The driven link of a robot joint bolts to this piece, which is also the front half of a planet carrier. Heights are from the output face.
- Link: six M3 screws on an 18 mm circle from 30°; three 3 mm dowels on a 12 mm circle at 60°, 180° and 300°.
- Bearing: 25 mm bore, from 1 to 5; its inner ring is 27.2 mm across.
- Planet pins: three, 3 × 10 mm, 9 mm from the axis at 0°, 120° and 240°, standing from 2 to 12. Each takes 207 N, centred at 7.25.
- Carrier cage: three legs standing at 5, with M2 screws 9.8 mm from the axis at 60°, 180° and 300°, whose tips reach down to 1.8.
- Sun gear: 4.4 mm across, spins with its end at 5.
- Loads on the face: 5.6 N·m, 500 N sideways, 125 N axially.
- Grease inside, splashes outside: nothing may leak through.
- Quantity: 3,000 a year.

Fifteen holes share a disc 5 mm thick, and none may go through. I use 7075-T6 for its strength in short threads and small seats, turned from bar, with the holes reamed and tapped from both faces.

The M3 holes lie on the same circle as the planet pins, so I set them 30° away, which leaves 1.7 mm between a pin and a thread. The deepest holes are drilled 4.4 mm and keep a 0.6 mm floor.

If the three link dowels took all the torque, each would carry 5.6/(3 × 0.006) = 311 N, or 29 MPa on the 3.6 mm of reamed length below the chamfer. The pins are pressed 3 mm deep. Even with no help from the cage, a pin would bend at 207 × 2.45/2.65 = 191 MPa where it leaves its seat.

The 25.01 mm journal is a light press in the bearing. A 27 mm collar, 1 mm thick, bears on the inner ring and stays off the seal. A shallow 6 mm recess clears the sun's end.

The model, in build123d:

```python
"""Output flange."""

from build123d import *

EDGE = 0.3
FINE_EDGE = 0.2
M2, M2_5, M3 = 2, 2.5, 3
PITCH = {M2: 0.4, M2_5: 0.45, M3: 0.5}
OUTPUT_TAP = (M3, 3.6, 4.4)
CAGE_TAP = (M2, 3.8, 4.4)
DOWEL_PLAY = 0.02
PIN_PRESS = 0.02
BEARING_PRESS = 0.01
MODULE = 0.3
SUN_TEETH, PLANET_TEETH, PLANETS = 12, 48, 3
PIN_R = MODULE * (SUN_TEETH + PLANET_TEETH) / 2
PLANET_ANGLES = [k * 360 / PLANETS for k in range(PLANETS)]
OUTPUT_BEARING = (25, 32, 4)
PIN_D = 3
PIN_SEAT = 3
PIN_DRILL = (2.8, 3.6)
FLANGE_D = 27
FLANGE_T = 1
SUN_ROOM = (6, 0.5)
OUTPUT_HOLES = 6
LINK_DOWELS, LINK_DOWEL_PCD, LINK_DOWEL_REAM, LINK_DOWEL_DRILL = 3, 12, 3.8, 4.4  # for ISO 8734 pins of 3 mm
CAGE_SCREW_R = 9.8
LEG_ANGLES = [a + 180 / PLANETS for a in PLANET_ANGLES]
CAGE_Z = FLANGE_T + OUTPUT_BEARING[2]
DOWN = (Align.CENTER, Align.CENTER, Align.MAX)


def section(*corners):
    """Half section of a turned piece, from (diameter, z) corners."""
    with BuildSketch(Plane.XZ) as sketch:
        with BuildLine():
            Polyline([(d / 2, z) for d, z in corners], close=True)
        make_face()
    return sketch.sketch


def rims(piece, *places):
    """The circular edges at (diameter, z)."""
    return [e for e in piece.edges().filter_by(GeomType.CIRCLE) for d, z in places
            if abs(e.radius - d / 2) < 1e-4 and abs(e.arc_center.Z - z) < 1e-4]


def mouth(d):
    """The lead-in chamfer of a hole that goes down from z = 0."""
    with BuildPart() as cone:
        Cone(d / 2 - FINE_EDGE, d / 2 + FINE_EDGE, 2 * FINE_EDGE, align=DOWN)
    return cone.part


def tapped(thread, depth, drilled):
    """A blind tapped hole with a flat floor, down from z = 0."""
    with BuildPart() as hole:
        Cylinder(thread / 2, depth, align=DOWN)
        Cylinder((thread - PITCH[thread]) / 2, drilled, align=DOWN)
        Cone(thread / 2, thread / 2 + FINE_EDGE, FINE_EDGE, align=DOWN)
    return hole.part


journal_d = OUTPUT_BEARING[0] + BEARING_PRESS
with BuildPart() as flange:
    revolve(section((0, 0), (FLANGE_D, 0), (FLANGE_D, FLANGE_T), (journal_d, FLANGE_T), (journal_d, CAGE_Z), (0, CAGE_Z)), Axis.Z)
    chamfer(rims(flange, (FLANGE_D, 0), (journal_d, CAGE_Z)), EDGE)
    # All holes are blind, so that grease stays in and water out
    with Locations((0, 0, CAGE_Z)):
        Hole(SUN_ROOM[0] / 2, SUN_ROOM[1])
        with PolarLocations(PIN_R, PLANETS):
            CounterBoreHole(PIN_DRILL[0] / 2, (PIN_D - PIN_PRESS) / 2, PIN_SEAT, PIN_DRILL[1])
            add(mouth(PIN_D), mode=Mode.SUBTRACT)
        with PolarLocations(CAGE_SCREW_R, PLANETS, LEG_ANGLES[0]):
            add(tapped(*CAGE_TAP), mode=Mode.SUBTRACT)
    with Locations(Rot(X=180)):
        with PolarLocations(PIN_R, OUTPUT_HOLES, 180 / OUTPUT_HOLES):
            add(tapped(*OUTPUT_TAP), mode=Mode.SUBTRACT)
        with PolarLocations(LINK_DOWEL_PCD / 2, LINK_DOWELS, 180 / LINK_DOWELS):
            CounterBoreHole(PIN_DRILL[0] / 2, (PIN_D + DOWEL_PLAY) / 2, LINK_DOWEL_REAM, LINK_DOWEL_DRILL)
            add(mouth(PIN_D), mode=Mode.SUBTRACT)

result = flange.part
```
